Where a motor's leads leave its aluminium housing, their insulation must not rub on the edges of the hole. The hole is 17 mm in diameter; measured down from the outer floor it starts with a seat 20 mm across and 1.5 deep, and it breaks into the curved inside of the housing between 11.2 and 11.6 mm down. Three leads of 3.6 mm and two of 1.5 pass through, threaded from inside with crimped contacts up to 5.8 mm across already on; a flat rubber gasket will press on the floor round the hole. The air inside may reach 115 °C, and 1,500 pieces are made a year.

The leads need a smooth, insulating edge that stands 115 °C, and contacts have to slide through without catching. PTFE does all of that, with the edges of its bore rounded. A round piece in this number is turned from rod in one chucking, with no mould to pay for.

The bore is 15 mm, which leaves a wall of 0.9 mm in the hole and room for a contact beside leads already drawn through. The outside is 16.8 mm, 0.2 under the hole, so the bush drops in by hand.

A flange of 19.8 x 1.5 mm fills the seat and ends level with the floor, where the gasket holds it down; it needs no glue or thread. At 14 mm long, the bush stands at least 2.3 mm proud inside, so the leads bend over plastic and not over the edge of the aluminium. Both ends of the bore are rounded to 0.4 mm, because square corners can mark the insulation and catch the shoulder of a contact; at the inner end that leaves 0.2 mm of flat beside the 0.3 mm chamfer outside.

The model, in build123d:

```python
"""Lead bush."""

from build123d import *

LEAD_HOLE_D = 17
LEAD_SEAT_D = 20
LEAD_SEAT_DEPTH = 1.5
BUSH_BORE = 15
BUSH_L = 14
BUSH_PLAY = 0.2
BUSH_EDGE_R = 0.4  # at both ends of the bore, for the leads and their contacts


def outline(points, plane=Plane.XY):
    """A face through (x, y) corners; a third number rounds that corner."""
    with BuildSketch(plane) as face:
        with BuildLine():
            Polyline(*[p[:2] for p in points], close=True)
        make_face()
        for x, y, *radius in points:
            if radius:
                fillet(face.vertices().sort_by_distance((x, y, 0))[0], radius[0])
    return face.sketch


def section(points):
    """The half section of a round piece, through (radius, z) corners."""
    return outline(points, Plane.XZ)


BUSH_R, BUSH_FLANGE_R = (LEAD_HOLE_D - BUSH_PLAY) / 2, (LEAD_SEAT_D - BUSH_PLAY) / 2
BUSH_OUTSIDE = [(BUSH_R - 0.3, -BUSH_L), (BUSH_R, 0.3 - BUSH_L), (BUSH_R, -LEAD_SEAT_DEPTH), (BUSH_FLANGE_R, -LEAD_SEAT_DEPTH), (BUSH_FLANGE_R, 0)]

with BuildPart() as bush:
    revolve(section([(BUSH_BORE / 2, -BUSH_L, BUSH_EDGE_R), *BUSH_OUTSIDE, (BUSH_BORE / 2, 0, BUSH_EDGE_R)]), Axis.Z)

result = bush.part
```
